One hand nut has two duties on our rotating glass drive: it squeezes a slit sleeve onto the glass tube, and it carries the threaded clip that pulls the flask home.

Take the hub's front face as zero, positive toward the flask.
- The hub has an M30 x 1.5 outside thread from -12 to 0.
- The fixed housing begins at -13. The nut must never rub on it, even as the sleeve settles.
- The sleeve's front taper goes from 26 mm across at +4 to 22 mm at +8.
- The glass tube, 20 mm across, passes through.
- The clip has an M36 x 2 inside thread. Its rear edge is normally at +9, but may come back to +6 on a flask with a lower rim.

Hand torque on the clip reaches 400 N mm and pulls with about 50 N. Everything turns at up to 280 rpm. The nut is wiped with ethanol and undone by bare, perhaps wet, fingers. Make 3,000 a year.

Sleeve, hub and clip share one axis, so a single piece with an inner and an outer thread serves all three. The M30 thread ends in a cone from 26 to 22 mm, which matches the sleeve and wedges it. In front, a 17 mm long spigot carries the M36 thread.

The grip is 55.5 mm across with 12 flutes for wet fingers. It ends at +5.5, just short of the clip's furthest position. Its rear edge is at -10.5, which leaves 2.5 mm to take up before the housing.

Two threads and a fluted grip suit injection moulding at this volume: an unscrewing core forms the inner thread, and two jaws the outer one. Glass-filled PBT keeps the threads stiff and stands the ethanol.

Solid, the grip would be nearly 13 mm thick and would sink. A ring-shaped pocket, 13 mm deep from the rear, leaves walls of 2.4 to 4 mm, and the spigot is bored out to a similar wall.

The model, in build123d:

```python
"""Coupling nut. z runs toward the flask; the hub's front face, the brief's zero, lies at z = 42."""

from math import cos, radians, sin, tan
from build123d import *

CUT = Mode.SUBTRACT


def polar(r, angle):
    return r * cos(radians(angle)), r * sin(radians(angle))


COUPLING_S = (31.5, 47.5, 64.5)  # grip and thread of the coupling nut; it has 2.5 to take up before the housing
HUB_THREAD = (30, 1.5)
CLIP_THREAD = (36, 2)


def outline(points):
    """A face through (x, y); (x, y, R) rounds that corner; (x, y, xm, ym) is reached by an arc through (xm, ym)."""
    edges = [Edge.make_three_point_arc(a[:2], b[2:4], b[:2]) if len(b) > 3 else Edge.make_line(a[:2], b[:2]) for a, b in zip(points, points[1:] + points[:1])]
    face = Face(Wire(edges))
    for p in points:
        if len(p) % 2:
            face = face.fillet_2d(p[-1], [face.vertices().sort_by_distance((*p[:2], 0))[0]])
    return face if face.normal_at().Z > 0 else -face


def revolved(profile, mode=Mode.ADD):
    add(Solid.revolve(Plane.XZ * outline(profile), 360, Axis.Z), mode=mode)


def turned(side, mode=Mode.ADD):
    """All that lies between a side profile (r, z) and the axis."""
    revolved([(0, side[0][1]), *side] + [(0, side[-1][1])] * (side[-1][0] > 0), mode)


def post(d, z0, z1, draft=0, mode=Mode.ADD, at=((0, 0),)):
    with Locations(*at):
        turned([(d / 2, z0), (d / 2 - abs(z1 - z0) * tan(radians(draft)), z1)], mode)


def fluted(d, z0, z1, count, depth, share=0.6):
    """A grip with round flutes over that share of its rim, narrowing toward z1."""
    rims = []
    for r, z in ((d / 2, z0), (d / 2 - abs(z1 - z0) * tan(radians(1.5)), z1)):
        step, points = 360 / count, []
        for k in range(count):
            points += [(*polar(r, (k + share / 2) * step), *polar(r - depth, k * step)), (*polar(r, (k + 1 - share / 2) * step), *polar(r, (k + 0.5) * step))]
        rims.append(Pos(0, 0, z) * Rot(0, 0, step / 2) * outline(points).outer_wire())
    add(Solid.make_loft(rims, ruled=True))


back, step, end = COUPLING_S
with BuildPart() as nut:
    fluted(55.5, back, step, 12, 1.6)
    post(CLIP_THREAD[0], step, end)
    revolved([(18, back), (23.8, back), (23.3, 44.5, 1), (18.3, 44.5, 1)], CUT)
    turned([(HUB_THREAD[0] / 2, back), (HUB_THREAD[0] / 2, 46), (13, 46), (11, 50), (14.8, 50), (15.2, end)], CUT)

result = nut.part
```
